- Closes the front end of each side beam of a crash sled's frame and gives a lifting hook a hold there.
- Datum: the beam's vertical middle line, and its lower edge.
- The beam is box tube, 100 wide, 300 high and 6 thick. The plate is welded to its end.
- Just behind the plate, outboard, sits a hinge bracket on its pad. Its plate reaches 90 from the datum line and should be covered from the front.
- The deck above overhangs to 100 outboard.
- On one side of the sled a cable duct, 25 wide, is stuck to the plate over almost its full height, centred 20 inboard of the datum line.
- Lifting load: about 6.5 kN a corner.
- Eight a year, painted with the frame, which must not trap air while it is welded.

One plate does for both sides: it is flat and plain, and turning it round makes the other hand. It is cut from 12 mm S355, which welds to the beam.

It is 300 high, like the beam, and 140 wide. It runs from the beam's inner face, 50 inboard, to 90 outboard, so it hides nearly all of the hinge bracket's plate and still stays 10 behind the deck's edge.

A single upright slot, 46 by 22, takes the lifting hook and also vents the beam during welding. At 6.5 kN the hook presses on its upper end with about 25 MPa. The slot is centred 28 outboard, so it opens into the tube and stays clear of the cable duct on the inboard half. The corners are rounded by 4.

The model, in CadQuery:

```python
"""Corner plate."""

import cadquery as cq

FRAME_H = 300
SIDE_BEAM = dict(w=100, h=FRAME_H, wall=6, r=12)
SIDE_X = 650
FRAME_IN, FRAME_OUT = SIDE_X - SIDE_BEAM["w"] / 2, SIDE_X + SIDE_BEAM["w"] / 2
CORNER_T = 12
ROOT_PAD_T = 20
BRACKET_T = 20
BRACKET_X = FRAME_OUT + ROOT_PAD_T


def make_corner_plate():
    x0, x1 = FRAME_IN - SIDE_X, BRACKET_X + BRACKET_T - SIDE_X
    plate = (
        cq.Workplane("XZ")
        .center((x0 + x1) / 2, FRAME_H / 2)
        .rect(x1 - x0, FRAME_H)
        .extrude(CORNER_T / 2, both=True)
        .edges("|Y")
        .fillet(4)
    )
    # takes a lifting hook and vents the beam
    slot = cq.Workplane("XZ").center(28, 160).slot2D(46, 22, 90).extrude(CORNER_T, both=True)
    return plate.cut(slot)


result = make_corner_plate()
```
